This is the backbone of a demolition machine's last arm, between the wrist and the tool's linkage. We build 30 a year.

Put the datum at the wrist's centre, with y along the arm. The wrist's boss is a steel tube 69.85 across at (0, 0). The linkage's boss is 57.15 across at (5, -815). Both lie square to the arm and are joined to the part. Side plates overlap each end, down to y = -170 and from y = -670 on; their inner faces are 76.2 apart.

The worst load comes from the tilt cylinder, which runs 100 to 200 mm beside the arm's axis as the tool tilts, and pushes with 62 kN at relief pressure. Between the side plates the part carries that alone. The breaker adds shocks, and rubble strikes all sides.

A cylinder up to 200 mm off the axis gives 62 kN × 0.2 m = 12.4 kN m near the lower side plates. A closed square section resists that and any twist, and its flat faces take the side plates directly. The plates' spacing sets its size: 76.2 mm.

With a 9.53 mm wall the section modulus is about 45 cm³, so bending gives about 275 MPa. Direct load adds 26 MPa. S355 yields at 355 MPa, which leaves only about 15 % for the breaker's shocks, so the strain here must be measured.

The part is sawn from stock hollow section, 789 mm long. A milling cutter then hollows both ends to fit round the bosses, with diameters of 70.25 and 57.55 mm, 0.4 mm over the bosses. The tube's ends thus bear on the bosses along an arc, the weld follows a close joint, and the bosses find their own place. Square ends would leave wide gaps to fill. One wall is an exception: at the lower end, the wall on the -x side stays 7 mm clear of the linkage's boss, which is narrower than the tube and stands 5 mm off its axis. Lay no weld across that gap; the side plates are welded to both boss and tube, and carry the load across.

The model, in CadQuery:

```python
"""Arm 3 tube. Its ends are saddled onto the wrist's and the link's boss."""

import cadquery as cq

T10 = 9.53
WELD_PLAY = 0.4
BIG_BOSS = 69.85
SMALL_BOSS = 57.15
ARM3_TUBE = 76.2
ARM3_SPAN = (-803, -14)
LINK_AT = (5, -815)
ARM3_SADDLES = [((0, 0), BIG_BOSS + WELD_PLAY), (LINK_AT, SMALL_BOSS + WELD_PLAY)]

start, length = cq.Plane.named("ZX", origin=(0, ARM3_SPAN[0], 0)), ARM3_SPAN[1] - ARM3_SPAN[0]
bore = (
    cq.Workplane(start)
    .rect(ARM3_TUBE - 2 * T10, ARM3_TUBE - 2 * T10)
    .extrude(length)
    .edges("|Y")
    .fillet(T10 / 2)
)
piece = (
    cq.Workplane(start)
    .rect(ARM3_TUBE, ARM3_TUBE)
    .extrude(length)
    .edges("|Y")
    .fillet(1.5 * T10)
    .cut(bore)
)
for at, d in ARM3_SADDLES:
    piece = piece.cut(cq.Workplane("XY").center(*at).circle(d / 2).extrude(ARM3_TUBE, both=True))

result = piece
```
